Floor of a pool robot's rotating jet head; 50,000 a year, in sun and chlorine. Datum: the head's axis at the flange it glides on; Y toward the spout, mm.

- Glide ring: Ø55, 3 high. Fixed dome: 1 below the flange.
- Head body: stands 2 high, radius 57.3, spout 55 wide and 84 long. Its three bosses end 4.5 high at radius 46, 45°, 135° and 270° from +X; 2.2 screws from below. Its gate leaves a scar under its rear edge, at x = 0, which needs a pocket.
- Latch vane: on a Ø2 x 36 pin (knurl Ø2.2 at one end) along X, y = 48, 5.8 high. Its Ø5 hub runs from x = -11 to 19.2. A Ø3 tail hangs through the floor and swings 30° each way from plumb, where it must stop. Lugs push it sideways with 0.6 N.
- Vane spring: one leg presses down at x = 18.4, 2.6 high, from y = 48 to 56.

The vane must be removable for cleaning.

Putting the vane on the floor, and not in the head body, means that three screws bring it out for cleaning once the head is off the dome.

I mould the part in ASA for the sun. The floor is 2 mm thick, with a rim that surrounds the head body's lower edge. The bore clears the glide ring by at least 0.35 mm a side.

Two cheeks, 2.6 mm thick, carry the pin. Their inner faces leave 0.3 mm beside the vane's hub at each end. The pin's holes are 1.96 mm, a light press on its plain length, and its 2.2 mm knurl bites into one cheek and holds it; a slide from each side forms them.

The tail passes through a slot of 10.2 x 3.6 mm. Its ends stop the tail at 30° each way, so no separate stop is needed, and its sides take the lugs' push close to the load. A small pad supports the spring's leg.

The screw heads sit in pockets from below, clear of the dome.

CAD program (build123d, mm):

```python
"""Head base. The flange it glides on, the datum for heights, lies at z = HEAD_Z (144.5)."""

from functools import cache
from math import cos, radians, sin, tan
from build123d import *

DRAFT, FINE_DRAFT = 1.0, 0.6  # degrees: on walls; on ribs, bores and deep cores
SHUT_OFF = 3.5  # degrees, where the halves of a tool shut on each other
WALL = 2.5
HEIGHT = 175
CLEAR = {2.2: 2.5, 2.9: 3.3, 4.2: 4.6}
GATE_POCKET = 0.7
HEAD_Z = 144.5
HEAD_WALL = 2
HEAD_FORM = [(146.5, 57.3, 27.5), (152, 56.8, 27.2), (158, 55.3, 26.5), (163, 52.6, 25.4), (167.5, 48.6, 23.6), (171.2, 44, 21.3)]
SPOUT_L, SPOUT_BLEND, HEAD_BASE_R, BASE_SEAM = 84, 14, 59, 61
GLIDE_R = 27.5
BASE_SCREW_R, BASE_SCREW_ANGLES, BASE_SCREW_Z, BASE_BOSS_Z = 46, (45, 135, 270), 147, 149
VANE_Y = 48
VANE_Z = 150.3
VANE_W = 22
VANE_RANGE = 60
VANE_TAIL_D = 3
VANE_PIN_HOLE = 1.96
SPRING_WIRE = 0.4
SPRING_D = 6
SPRING_TURNS = 9
SPRING_PITCH = 0.7
SPRING_FOOT = 8
SPRING_LEAN = 20
SPRING_BEND = 0.8
CHEEKS_X, CHEEK_T = (-11.3, 19.5), 2.6  # inner faces; the spring lies between the blade and the further cheek


def lean(height, angle=DRAFT):
    return height * tan(radians(angle))


def polar(radius, angle):
    return radius * cos(radians(angle)), radius * sin(radians(angle))


def outline(*corners):
    """A face through corners (u, v) or (u, v, radius)."""
    with BuildSketch() as face:
        Polygon(*[corner[:2] for corner in corners], align=None)
        for u, v, *radius in corners:
            if radius:
                fillet(face.vertices().sort_by_distance((u, v, 0))[0], radius[0])
    return face.sketch


def turned(*corners, arc=360):
    """A section of (radius, height) revolved about Z."""
    with BuildPart() as body:
        with BuildSketch(Plane.XZ):
            add(outline(*corners))
        revolve(axis=Axis.Z, revolution_arc=arc)
    return body.part


def drafted(plan, z0, z1, angle=DRAFT):
    """A plan, true at z0, extruded to z1 and narrowing on the way."""
    way = 1 if z1 > z0 else -1
    with BuildPart() as body:
        with BuildSketch(Plane.XY.offset(z0)):
            add(plan)
        extrude(amount=z1 - z0)
        if angle:
            draft(body.faces().filter_by(Plane.XY, reverse=True), Plane((0, 0, z0), z_dir=(0, 0, way)), angle)
    return body.part


def post(d, z0, z1, angle=FINE_DRAFT):
    """A round boss or core pin, d across at z0."""
    return turned((0, z0), (d / 2, z0), (d / 2 - lean(abs(z1 - z0), angle), z1), (0, z1))


def block(x0, x1, y0, y1, z0, z1, angle=FINE_DRAFT, corner=0):
    """A rib, pad or pocket, true to size at z0."""
    radius = (corner,) if corner else ()
    return drafted(outline(*[(x, y, *radius) for x, y in ((x0, y0), (x1, y0), (x1, y1), (x0, y1))]), z0, z1, angle)


def slab(section, width, plane=Plane.XZ):
    """A section extruded to both sides of a plane."""
    with BuildPart() as body:
        with BuildSketch(plane):
            add(section)
        extrude(amount=width / 2, both=True)
    return body.part


def keyhole(radius, half, reach=SPOUT_L + 5, blend=SPOUT_BLEND):
    """The head's plan: a circle that blends into the spout."""
    y = ((radius + blend) ** 2 - (half + blend) ** 2) ** 0.5
    x1, y1 = (v * radius / (radius + blend) for v in (half + blend, y))
    with BuildSketch() as plan:
        with BuildLine():
            Polyline((half, y), (half, reach), (-half, reach), (-half, y))
            RadiusArc((-half, y), (-x1, y1), blend)
            ThreePointArc((-x1, y1), (0, -radius), (x1, y1))
            RadiusArc((x1, y1), (half, y), blend)
        make_face()
    return plan.sketch


def beyond(y, z0, z1, angle=SHUT_OFF):
    """All that lies ahead of a line across the spout, which leans back as it rises."""
    return slab(outline((y, z0), (2 * SPOUT_L, z0), (2 * SPOUT_L, z1), (y - lean(z1 - z0, angle), z1)), 2 * SPOUT_L, Plane.YZ)


HEAD_FLOOR = HEAD_Z + HEAD_WALL
BASE_SCREWS = [polar(BASE_SCREW_R, angle) for angle in BASE_SCREW_ANGLES]
VANE_SLOT = (VANE_Z - HEAD_Z) * tan(radians(VANE_RANGE / 2)) + VANE_TAIL_D / 2 / cos(radians(VANE_RANGE / 2)) + 0.02  # half its length
SPRING_WOUND = 360 * SPRING_TURNS + 90 + SPRING_LEAN
SPRING_NEAR = VANE_W / 2 + SPRING_BEND + 0.1
SPRING_FAR = SPRING_NEAR + SPRING_PITCH * SPRING_WOUND / 360
CHEEKS = [(CHEEKS_X[0] - CHEEK_T / 2, VANE_Y), (CHEEKS_X[1] + CHEEK_T / 2, VANE_Y)]


@cache
def make_head_base():
    """It carries the vane and its spring, and unscrews for cleaning them; the ends of its slot stop the vane."""
    _, r, half = HEAD_FORM[0]
    side, slot = half + HEAD_BASE_R - r, VANE_TAIL_D / 2 + 0.3
    with BuildPart() as base:
        add(drafted(keyhole(HEAD_BASE_R, side), HEAD_Z, HEAD_FLOOR + WALL))
        add(drafted(keyhole(r + 0.1, half + 0.1), HEAD_FLOOR, HEAD_FLOOR + WALL, 0), mode=Mode.SUBTRACT)
        add(beyond(SPOUT_L + 0.3, HEAD_Z, HEIGHT), mode=Mode.SUBTRACT)
        with Locations((-side, BASE_SEAM), (side, BASE_SEAM)):  # seam in the rim
            add(block(-0.3, 0.3, -0.4, 0.4, HEAD_Z, HEAD_FLOOR + WALL, -DRAFT), mode=Mode.SUBTRACT)
        add(turned((0, HEAD_Z), (GLIDE_R + 0.85, HEAD_Z), (GLIDE_R + 0.35, HEAD_Z + 0.5), (GLIDE_R + 0.35, HEAD_FLOOR), (0, HEAD_FLOOR)), mode=Mode.SUBTRACT)
        add(block(-2.6, 2.6, 0.05 - r, 1.8 - r, HEAD_FLOOR, HEAD_FLOOR - GATE_POCKET), mode=Mode.SUBTRACT)
        add(block(-slot, slot, VANE_Y - VANE_SLOT, VANE_Y + VANE_SLOT, HEAD_Z, HEAD_FLOOR, 0), mode=Mode.SUBTRACT)
        with Locations(*CHEEKS):
            add(block(-CHEEK_T / 2, CHEEK_T / 2, -3.5, 3.5, HEAD_FLOOR, VANE_Z + 3.2))
        with Locations((0, VANE_Y, VANE_Z)):
            Cylinder(VANE_PIN_HOLE / 2, 2 * (CHEEKS_X[1] + CHEEK_T), rotation=(0, 90, 0), mode=Mode.SUBTRACT)
        with Locations((SPRING_FAR, VANE_Y + SPRING_FOOT)):  # the spring's foot lies on this pad
            add(block(-2, 2, -3.5, 1, HEAD_FLOOR, VANE_Z - (SPRING_D + SPRING_WIRE) / 2, 0))
        with Locations(*BASE_SCREWS):
            add(post(8.4, HEAD_FLOOR, BASE_BOSS_Z))
            add(post(4.8, HEAD_Z, BASE_SCREW_Z), mode=Mode.SUBTRACT)
            add(post(CLEAR[2.2], BASE_SCREW_Z, BASE_BOSS_Z, 0), mode=Mode.SUBTRACT)
    return base.part


result = make_head_base()
```
